At a robot's right shoulder, a plastic side panel and the top of a fixed arm must be held to the steel frame. Coordinates run from the floor under the robot's centre: x to its left, y to the rear, z up. The frame's plate has its underside at z = 1,039, with M4 threads at x = -128, y = -50 and 8; 3 mm rubber washers go under it, so that the panel can grow with warmth. The panel's hollow inner face has its crown at x = -161 at z = 1,000 and x = -156 at z = 1,050. The arm's 20 mm pin comes in along x at y = -17, z = 1,017, and ends at x = -149 with an M5 thread. It may land 3 mm off in any direction across x; along x the arm slides in until the pin seats, and is clamped there. A guest may push the arm with 50 N. Make 200 a year.

One piece has to fit a curved panel, a flat plate and a pin whose place varies. I print it in PA12, because its outer face can then copy the panel, less 0.15 mm for glue.

A 6 mm ledge, 78 mm long, takes the two M4 screws from below. Its top is at z = 1,036.5, so the 3 mm washers are squeezed to 2.5 mm. Outside the ledge a block reaches down past the pin.

The pin enters a 27 mm pocket, 3.5 mm clear all round, and seats on an 8 mm wall at x = -149. The wall's hole is 11 mm, so an M5 bolt with a wide washer can clamp the pin wherever it lands within 3 mm. The 50 N push, about 17 mm below the ledge, bends it with about 2 MPa.

The part in CadQuery (millimetres):

```python
"""Right shoulder cleat."""

import math
import cadquery as cq

wall = 3  # on the mean
bond = 0.15  # glue line
torso_x = 134  # where the side panels meet chest and back
side_rows = [(0, 218, 199, 199, 274, 0.55, 24), (60, 218, 199, 199, 280, 0.55, 24), (190, 218, 199, 199, 282, 0.55, 24),
             (330, 218, 199, 199, 279, 0.55, 24), (450, 211, 194, 194, 270, 0.6, 24), (560, 197, 189, 189, 255, 0.7, 24),
             (650, 173, 186, 186, 228, 0.9, 24), (720, 146, 186, 186, 188, 1.3, 24), (785, 134, 185, 185, 177, 1.9, 22),
             (900, 134, 174, 183, 170, 2.4, 18), (1000, 134, 156, 179, 161, 2.4, 16), (1050, 133, 141, 175, 156, 2.4, 16),
             (1080, 130, 127, 172, 153, 2.4, 16), (1098, 124, 113, 169, 149, 2.4, 16), (1108, 114, 103, 166, 139, 2.4, 16),
             (1115, 100, 95, 163, 117, 2.4, 16)]
arm_t = 56
arm_x, arm_z, arm_splay, arm_toe = 220, 751, 5, 4.5
shoulder_at, shoulder_pin_d, shoulder_seat_x, shoulder_seat_t, shoulder_float = (-21, 269), 20, 149, 8, 3
shoulder_way = shoulder_pin_d + 2 * shoulder_float + 1
clear = {3: 3.4, 4: 4.5, 5: 5.5, 6: 6.6, 8: 9}  # clearance holes
shoulder_z = 1039
cleat_shelf = 6
shoulder_cleat_x, shoulder_cleat_ys = 128, (-50, 8)
shoulder_cleat_z = shoulder_z - 2.5


def on_forearm(hand):
    """The elbow, with y back along the forearm; hand is 1 for the left and -1 for the right."""
    return cq.Location((hand * arm_x, 0, arm_z), (0, 0, 1), -hand * arm_toe)


def on_arm(hand):
    """The middle plane of an arm's cover."""
    return on_forearm(hand) * cq.Location((0, 0, 0), (0, 1, 0), -hand * arm_splay) * cq.Location(cq.Plane.named("YZ"))


def spot(place, *offset):
    return cq.Vector(*(place * cq.Location(offset)).toTuple()[0])


shoulder_pin = spot(on_arm(1), *shoulder_at, (wall - arm_t) / 2)


def measure(steps):
    """The running length at each point of a line, from its steps."""
    run = [0]
    for step in steps:
        run.append(run[-1] + step)
    return run


def reached(run, s):
    """The index of the last point whose running length is within s."""
    return sum(r <= s for r in run) - 1


def smooth(rows, count, size=4):
    """Rows at even steps, on curves that pass through the given rows and never overshoot them."""
    steps = [math.dist(a[:size], b[:size]) for a, b in zip(rows, rows[1:])]
    rates = [[(v - u) / h for u, v in zip(a, b)] for a, b, h in zip(rows, rows[1:], steps)]
    slopes = [rates[0], *([2 * p * q / (p + q) if p * q > 0 else 0 for p, q in zip(a, b)] for a, b in zip(rates, rates[1:])), rates[-1]]
    run, out = measure(steps), []
    for i in range(count):
        s = run[-1] * i / (count - 1)
        k = min(reached(run, s), len(steps) - 1)
        t, h = (s - run[k]) / steps[k], steps[k]
        out.append([(1 + 2 * t) * (1 - t) ** 2 * a + t * (1 - t) ** 2 * h * p + t * t * (3 - 2 * t) * b + t * t * (t - 1) * h * q
                    for a, b, p, q in zip(rows[k], rows[k + 1], slopes[k], slopes[k + 1])])
    return out


def along(line, run, s):
    """The point of a fine polyline at which the measure run reaches s."""
    k = max(min(reached(run, s), len(line) - 2), 0)
    return line[k] + (line[k + 1] - line[k]) * ((s - run[k]) / (run[k + 1] - run[k]))


def spaced(line, count):
    """Points at even steps along a fine polyline."""
    run = measure((b - a).Length for a, b in zip(line, line[1:]))
    return [along(line, run, run[-1] * k / (count - 1)) for k in range(count)]


def grown(net, depth):
    """A net of level sections moved outward along its normals. Its first and last section stay in their planes."""
    def slope(line, i):
        if i in (0, len(line) - 1):
            way = 1 if i == 0 else -1
            return (line[i + way] * 4 - line[i] * 3 - line[i + 2 * way]) * way
        return line[i + 1] - line[i - 1]
    columns, out = list(zip(*net)), []
    for k, row in enumerate(net):
        moves = [slope(row, j).cross(slope(columns[j], k)).normalized() * depth for j in range(len(row))]
        if k in (0, len(net) - 1):
            moves = [cq.Vector(m.x, m.y, 0) for m in moves]
        out.append([p + m for p, m in zip(row, moves)])
    return out


def spline(points):
    return cq.Edge.makeSpline(points, parameters=list(range(len(points))))


def closed(front, back):
    """The outline between two rows of points that lie side by side."""
    return cq.Wire.assembleEdges([spline(front), cq.Edge.makeLine(front[-1], back[-1]),
                                  spline(back), cq.Edge.makeLine(back[0], front[0])])


def layer(net, inner, outer):
    """The solid between two depths of a net."""
    return cq.Solid.makeLoft([closed(a, b) for a, b in zip(grown(net, outer), grown(net, inner))])


def side_net():
    """Level sections of the left side panel: a conic from each seam to the crown, run on straight past the seam."""
    def half(z, x, y, crown, full, draft, way):
        lean = math.tan(math.radians(draft))
        a, b, c = cq.Vector(x, way * y, z), cq.Vector(crown, way * (y - (crown - x) * lean), z), cq.Vector(crown, 0, z)
        conic = [(a * (1 - t) ** 2 + b * (2 * full * t * (1 - t)) + c * (t * t)) * (1 / ((1 - t) ** 2 + 2 * full * t * (1 - t) + t * t))
                 for t in (k / 80 for k in range(81))]
        return [a + cq.Vector(-14, way * 14 * lean, 0), *conic]
    return [spaced(half(z, x, front, *rest, -1) + half(z, x, rear, *rest, 1)[-2::-1], 37) for z, x, front, rear, *rest in smooth(side_rows, 72, 5)]


def side_layer(inner, outer, low=-1, high=9999):
    return layer([row for row in side_net() if low < row[0].z < high], inner, outer)


def make_left_shoulder_cleat():
    ys = (shoulder_cleat_ys[0] - 10, shoulder_cleat_ys[1] + 10)
    seat_back = shoulder_seat_x - shoulder_seat_t
    seat_low = shoulder_pin.z - shoulder_way / 2 - 8
    shelf_low = shoulder_cleat_z - cleat_shelf
    ledge = (
        cq.Workplane("XZ", origin=(0, ys[1], 0))
        .polyline([
            (shoulder_cleat_x - 10, shelf_low),
            (seat_back, shelf_low),
            (seat_back, seat_low),
            (torso_x + 40, seat_low),
            (torso_x + 40, shoulder_cleat_z),
            (shoulder_cleat_x - 10, shoulder_cleat_z),
        ])
        .close()
        .extrude(ys[1] - ys[0])
    )
    ledge = ledge.cut(cq.Workplane(obj=side_layer(-bond, 30, 950, 1075)))
    screws = (
        cq.Workplane("XY", origin=(0, 0, shoulder_cleat_z))
        .pushPoints([(shoulder_cleat_x, y) for y in shoulder_cleat_ys])
        .circle(clear[4] / 2)
        .extrude(-cleat_shelf)
    )
    pin = cq.Workplane("YZ", origin=(shoulder_seat_x, shoulder_pin.y, shoulder_pin.z))
    pin_way = pin.circle(shoulder_way / 2).extrude(30)
    pin_screw = pin.circle(2.5 + shoulder_float).extrude(15, both=True)  # wide on its M5
    return ledge.cut(screws).cut(pin_way).cut(pin_screw)


shape = make_left_shoulder_cleat()

result = shape.mirror("YZ")
```
